This part stands a small electric motor upright on the end of a quadcopter's arm, and pupils push both joints together by hand. With z = 0 on the arm's top face, it plugs into an 8 mm bore, 4.3 mm deep, that narrows to 6.2 mm for 1.2 mm and then widens to 8 mm again; the motor is a steel can, 8 mm across and 20 mm long, with two 0.9 mm leads from its rear face that must get out sideways, and a propeller turns 0.3 mm above its nose. The motor pulls up with 0.31 N, twists with 2.4 mN m and may reach 85 °C, and a hard landing knocks it up or down with 5 N; 40,000 are needed a year, from tooling without side cores.

At 85 °C the grip on the can has to last, so the holder is moulded in PA6, which stays springy where ABS nears softening.

Four ribs stand in to 7.85 mm and pinch the 8 mm can by 0.075 mm a side, while the 0.8 mm sleeve between them gives. I estimate 7 N of hold when hot. That is above the 5 N knock, and at 4 mm radius it resists 28 mN m of twist.

The can rests on ledges 1.8 mm above the arm, and the sleeve stands on four legs. The leads leave through the 5 mm high windows between them, which the mould forms by steel meeting steel, without slides.

Below, a split 7.8 mm spigot with four crush ribs fills the bore and stops rocking. Two prongs, 1 mm thick, reach through the narrowing and catch behind it with 0.4 mm barbs. Their sloped backs let go at an estimated 7 N, above the knock but within a firm pull.

The model, in CadQuery:

```python
"""Motor holder."""

import math
import cadquery as cq

PITCH = 10  # the kit's construction grid
DRAFT = 0.5
SHUT_OFF = 3  # draft where steel shuts on steel
LEAD_IN = 0.3
BEAM_H = 9.8  # height of the beam, which is the quadcopter's arm
BORE_D = 8  # the beam's bore
WAIST_D = 6.2  # where that bore narrows; the prongs catch behind it
WAIST_H = 1.2
BORE_DEPTH = (BEAM_H - WAIST_H) / 2
ROOT_R = 0.25  # inside corners
SPIGOT_D = BORE_D - 0.2
SPIGOT_H = 3.9
CRUSH = 0.1  # a side
CRUSH_R = 0.5
PEG_R = WAIST_D / 2 - 0.1
PLUG_WALL = 0.9
BARB_LAND = 0.5
BARB_RAMP = 1.3
BARB_PLAY = 0.1
ARM_SLIT = 1  # between a snap arm and its spigot


class Snap:
    """The sizes of a snap arm."""

    def __init__(self, thickness, width, barb, back):
        self.thickness = thickness
        self.width = width
        self.barb = barb
        self.back = back


SLEEVE_D = 10.7
SLEEVE_BORE = 9.1
HOLDER_H = 11.6
WINDOW_H = 5
LEG_W = 2.4
RIB_W = 1.6
RIB_DROP = 1.2
GRIP_D = 7.85  # within the four ribs, which spring the sleeve
GUIDE_D = 8.1  # within the legs
SEAT_H = 1.8
SEAT_R = 3.1
HOLDER_FLOOR = 1
PRONG = Snap(1, 2.4, 0.4, 60)


def lean(height, angle=DRAFT):
    """How far a drafted face leans over that height."""
    return height * math.tan(math.radians(angle))


def turned(profile):
    """A solid of revolution about z, from (radius, z) corners."""
    body = cq.Workplane("XZ").polyline(profile).close().revolve(360, (0, 0, 0), (0, 1, 0))
    return body.rotate((0, 0, 0), (0, 0, 1), 90)


def wedge(x0, x1, width, z0, z1, angle=SHUT_OFF):
    """A block from x0 to x1 that is `width` across at z0 and narrows toward z1."""
    half, tip = width / 2, width / 2 - lean(abs(z1 - z0), angle)
    return (
        cq.Workplane("YZ", origin=(x0, 0, 0))
        .polyline([(-half, z0), (half, z0), (tip, z1), (-tip, z1)])
        .close()
        .extrude(x1 - x0)
    )


def around(body, count, start=0):
    """Copies of a body, spaced evenly about z."""
    copies = cq.Workplane()
    for i in range(count):
        copies = copies.add(body.rotate((0, 0, 0), (0, 0, 1), start + i * 360 / count))
    return copies.combine()


def flipped(body):
    """A body turned upside down about x."""
    return body.rotate((0, 0, 0), (1, 0, 0), 180)


def crush_rib(start):
    """A round rib on a spigot's +x side, from z = start up, with a lead-in."""
    top = start + SPIGOT_H - LEAD_IN
    rib = turned([(0, start), (CRUSH_R, start), (CRUSH_R - lean(SPIGOT_H - 1), top - 0.7), (CRUSH_R - LEAD_IN, top), (0, top)])
    return rib.translate((BORE_D / 2 + CRUSH - CRUSH_R, 0, 0))


def arm_face(width):
    """Where a flat arm's outer face lies, with its corners inside the waist."""
    return math.sqrt(PEG_R ** 2 - (width / 2) ** 2)


def barb_land(snap):
    """From a beam's face to the foot of that barb's land."""
    return BORE_DEPTH + WAIST_H + BARB_PLAY + lean(snap.barb, 90 - snap.back)


def snap_arm(snap, base=0):
    """A flat arm up from z = 0, for a beam that lies on z = base. Its barb points to +x and is as round as the waist."""
    face, waist, land, reach = arm_face(snap.width), WAIST_D / 2, base + barb_land(snap), snap.barb + 0.1
    heel, top = land - lean(reach, 90 - snap.back), land + BARB_LAND + BARB_RAMP
    barb = turned([(0, heel), (waist - reach, heel), (waist, land), (waist, land + BARB_LAND), (waist - snap.barb - 0.2, top), (0, top)])
    back = face - snap.thickness
    front = (
        cq.Workplane("XZ")
        .polyline([(back - lean(land + 1), -1), (PITCH, -1), (PITCH, top + 1), (back + lean(top + 1 - land), top + 1)])
        .close()
        .extrude(PITCH, both=True)
    )
    return (
        cq.Workplane("XZ")
        .polyline([(0, 0), (face - lean(land), 0), (face, land), (0, land)])
        .close()
        .extrude(snap.width, both=True)
        .union(barb.translate((snap.barb, 0, 0)))
        .intersect(front)
        .intersect(wedge(0, PITCH / 2, snap.width, 0, top))
    )


def barb_window(snap, outer, base=0):
    """The shaft by which the mould reaches that arm's barb from z = 0."""
    land = base + barb_land(snap)
    ring = turned([(0, 0), (outer + lean(land, SHUT_OFF), 0), (outer, land), (0, land)])
    return ring.intersect(wedge(arm_face(snap.width) - snap.thickness / 2, PITCH / 2, snap.width, 0, land))


def holder_room():
    """All that lies inside the sleeve and the legs."""
    bore = SLEEVE_BORE / 2
    sill = bore - lean(HOLDER_H - WINDOW_H)
    return turned([(0, 0), (sill - lean(WINDOW_H, SHUT_OFF), 0), (sill, WINDOW_H), (bore, HOLDER_H), (0, HOLDER_H)])


def prong_window():
    """The shaft over a prong's barb, down from the holder's floor."""
    return flipped(barb_window(PRONG, SPIGOT_D / 2))


def holder_rib():
    """A rib on +x with a ledge for the can; within the sleeve it stands in to grip it."""
    back, top, guide, pad = (SLEEVE_D + SLEEVE_BORE) / 4, HOLDER_H - RIB_DROP, GUIDE_D / 2, GRIP_D / 2
    face = [(guide + LEAD_IN, top), (pad, top - 1), (pad, WINDOW_H + 1), (guide, WINDOW_H), (guide, SEAT_H)]
    rib = turned([(SEAT_R, 0), (back, 0), (back, top), *face, (SEAT_R, SEAT_H)])
    return rib.intersect(wedge(0, PITCH, RIB_W, 0, top, DRAFT))


def make_motor_holder():
    outer, plug = SLEEVE_D / 2, SPIGOT_D / 2
    leg = wedge(0, PITCH, LEG_W, WINDOW_H, 0, DRAFT)
    cage = around(leg, 4, 45).union(cq.Workplane("XY", origin=(0, 0, WINDOW_H)).circle(PITCH).extrude(HOLDER_H))

    foot = plug - lean(SPIGOT_H)
    plug_body = (
        turned([(0, 0), (plug, 0), (foot, LEAD_IN - SPIGOT_H), (foot - LEAD_IN, -SPIGOT_H), (plug - PLUG_WALL, -SPIGOT_H),
                (plug - PLUG_WALL - lean(SPIGOT_H), -HOLDER_FLOOR), (0, -HOLDER_FLOOR)])
        .union(around(flipped(crush_rib(0)), 4, 45))
        .cut(wedge(-PITCH, PITCH, PRONG.width + 2 * ARM_SLIT, -SPIGOT_H, -HOLDER_FLOOR, 1))
    )

    # Sleeve on four legs
    holder = (
        turned([(0, 0), (outer - lean(HOLDER_H), 0), (outer, HOLDER_H), (0, HOLDER_H)])
        .faces(">Z")
        .edges()
        .fillet(ROOT_R)
        .cut(holder_room())
        .intersect(cage)
    )
    # Four ribs grip the can
    holder = holder.union(around(holder_rib(), 4, 45))
    # Split spigot for the beam's upper bore, with a crush rib under each leg, and two prongs that catch under the waist
    return (
        holder.union(plug_body)
        .cut(around(prong_window(), 2))
        .union(around(flipped(snap_arm(PRONG)), 2))
    )


result = make_motor_holder()
```
